Inside a sealed tube of 36 mm bore under water, a power converter loses 56 W, and this part holds it and brings that heat to the tube's wall. The converter's base is 22 × 110 mm, with M3 screws 102 apart, and lies on a gap pad of 22 × 92 × 0.5 with corners R5. The part also links the tube's end caps. From the front cap's inner face, with y up from the tube's axis, two shoulder screws (4 mm, 8 long) enter at x ±12.5, y 0, and an 8 mm cable at y 8. From behind, an M6 tie on the axis pulls with about 1.7 kN, its end 148 mm from that face. A plastic nose is fixed to the rear end by an M3 screw at y −11.5, 225 mm back. An earth wire ends here too. 100 a year.

Heat wants wide contact with the wall, so the back is round: 6061 bar turned to 35.6 mm, 225 long, then milled away from above. It stays bare, for heat and earth.

The converter lies in a trough 24 wide, whose floor is 6 mm below the axis. A shallow recess squeezes the pad to 0.4 mm, which costs 56 × 0.0004/(3 × 0.002) = 4 K.

The tie pulls on the axis, above the heavy floor, and would bow the part off the wall. Two cheeks beside the converter, up to 12 mm above the axis, stiffen it. They start 30 mm back, to leave room for the shoulder screws and their key.

Behind the converter a raised block takes the M6 thread and two press-in spring plungers, which push the back on the wall with about 9 N each. The front flange is 7.9 mm thick on 8 mm shoulders and its holes are 0.8 wide of them, so the part can settle on the bore.

The model, in CadQuery:

```python
"""Converter carrier. z runs forward from its front face, which lies 0.1 behind the front cap's inner face. Two plungers behind its middle press its round back on the tube's bare bore, under a film of the seals' grease. Its cheeks keep it straight under the tie's pull."""

import cadquery as cq

SIDES = (1, -1)  # port, starboard
PITCH = {2: 0.4, 2.5: 0.45, 3: 0.5, 4: 0.7, 5: 0.8, 6: 1.0, 12: 1.75}
LEAD_IN = 0.5
SLIDE_LEAD = (0.6, 4)  # radial and axial size of the lead-in on what slides in a bore
SPIGOT_TAP = 8
CARRIER_EARTH = (6, -16)
TUBE_BORE = 36
TIE_ENGAGED = 12
PLUG_PORT_Y = 8
CARRIER_D, CARRIER_L, CARRIER_WALL, CARRIER_FLAT, CARRIER_HOLE, CARRIER_TAP = 35.6, 225, 7.9, -6, 9, 7
CARRIER_SCREW, CARRIER_FLOAT = (12.5, 0), 0.4  # the carrier hangs on two shoulder screws in line with the tie, free to settle on the wall
SHOULDER_SCREW = (4, 8, 7, 7, 3)  # shoulder and its length, length of the M3 thread, head and its height
CARRIER_BOSS, CARRIER_PLUNGERS = (-138, -160), (-143, -153)  # the raised part that takes the tie's thread and two plungers
TROUGH_W, TROUGH_R, CHEEK_TOP, CHEEK_START = 24, 5.5, 12, -30  # the converter lies between two cheeks, which begin behind the room for the shoulder screws and their key
GUIDE_SCREW_Y = -11.5
PLUNGER = (6, 6, 6.5, 1, 5)  # spring plunger: body and its length, collar and its height, plastic ball
PLUNGER_HOLE_L = 7.5
PLUNGER_OUT = 0.8  # the ball is pressed in by half its travel of 1.6, at 9 N; free, it reaches 18.8 from the tube's axis, 0.2 short of the 38 mm seal seat at each end of the tube
CONVERTER_PAD = (22, 92, 0.5)
PAD_SQUEEZED = 0.4
CONVERTER_Z = -79
CONVERTER_PITCH = 102


def bore(body, face, spots, d, depth):
    """Round holes down the z of each place."""
    return body.copyWorkplane(face).pushPoints(spots).hole(d, depth)


def tapped(body, face, spots, d, depth, pitch=None):
    """Blind threads, drilled three pitches deeper."""
    pitch = pitch or PITCH[d]
    body = bore(body, face, spots, d, depth)
    return bore(body, face, spots, d - pitch, depth + 3 * pitch)


CARRIER_SPOTS = [(s * CARRIER_SCREW[0], CARRIER_SCREW[1]) for s in SIDES]
CONVERTER_ZS = [CONVERTER_Z + s * CONVERTER_PITCH / 2 for s in SIDES]
FLAT_SPOTS = [*((0, z) for z in CONVERTER_ZS), CARRIER_EARTH]
CARRIER_DROP = (TUBE_BORE - CARRIER_D) / 2
CARRIER_TOP = TUBE_BORE / 2 - PLUNGER_OUT - PLUNGER[3]
PAD_ZS = [CONVERTER_Z + s * (CONVERTER_PAD[1] / 2 + LEAD_IN) for s in SIDES]
CARRIER_CUTS = [(CARRIER_TOP, -CARRIER_WALL, -CARRIER_L), (CHEEK_TOP, -CARRIER_WALL, CARRIER_BOSS[0]), (CARRIER_FLAT, CARRIER_BOSS[1], -CARRIER_L), (CARRIER_FLAT, -CARRIER_WALL, CHEEK_START)]  # floor, from, to
CARRIER_POCKETS = [(CARRIER_FLAT, CHEEK_START + 2 * TROUGH_R, CARRIER_BOSS[0]), (CARRIER_FLAT - PAD_SQUEEZED, *PAD_ZS)]  # the trough, and the pad's recess in its floor
CARRIER_PROFILE = [(CARRIER_D / 2 - SLIDE_LEAD[0], -CARRIER_L), (CARRIER_D / 2, SLIDE_LEAD[1] - CARRIER_L), (CARRIER_D / 2, 0)]


def carrier_cut(width, floor, start, end):
    return cq.Workplane("XY", origin=(0, floor, end)).box(width, TUBE_BORE, start - end, centered=(True, False, False))


carrier = (
    cq.Workplane("XZ", origin=(0, -CARRIER_DROP, 0))
    .polyline([(0, 0), (0, -CARRIER_L), *CARRIER_PROFILE])
    .close()
    .revolve(360, (0, 0), (0, 1))
)
for cut in CARRIER_CUTS:
    carrier = carrier.cut(carrier_cut(TUBE_BORE, *cut))
for pocket in CARRIER_POCKETS:
    carrier = carrier.cut(carrier_cut(TROUGH_W, *pocket).edges("|Y").fillet(TROUGH_R))

front = cq.Workplane("XY")
carrier = bore(carrier, front, [(0, PLUG_PORT_Y)], CARRIER_HOLE, CARRIER_WALL)
carrier = bore(carrier, front, CARRIER_SPOTS, SHOULDER_SCREW[0] + 2 * CARRIER_FLOAT, CARRIER_WALL)

top = cq.Workplane("ZX", origin=(0, CARRIER_TOP, 0))
carrier = bore(carrier, top, [(z, 0) for z in CARRIER_PLUNGERS], PLUNGER[0], PLUNGER_HOLE_L)

flat = cq.Workplane("ZX", origin=(0, CARRIER_FLAT, 0))
carrier = tapped(carrier, flat, [(z, x) for x, z in FLAT_SPOTS], 3, CARRIER_TAP)

boss_back = cq.Workplane("YX", origin=(0, 0, CARRIER_BOSS[1]))
carrier = tapped(carrier, boss_back, [(0, 0)], 6, TIE_ENGAGED + 2)

back = cq.Workplane("YX", origin=(0, 0, -CARRIER_L))
carrier = tapped(carrier, back, [(GUIDE_SCREW_Y, 0)], 3, SPIGOT_TAP)

result = carrier
```
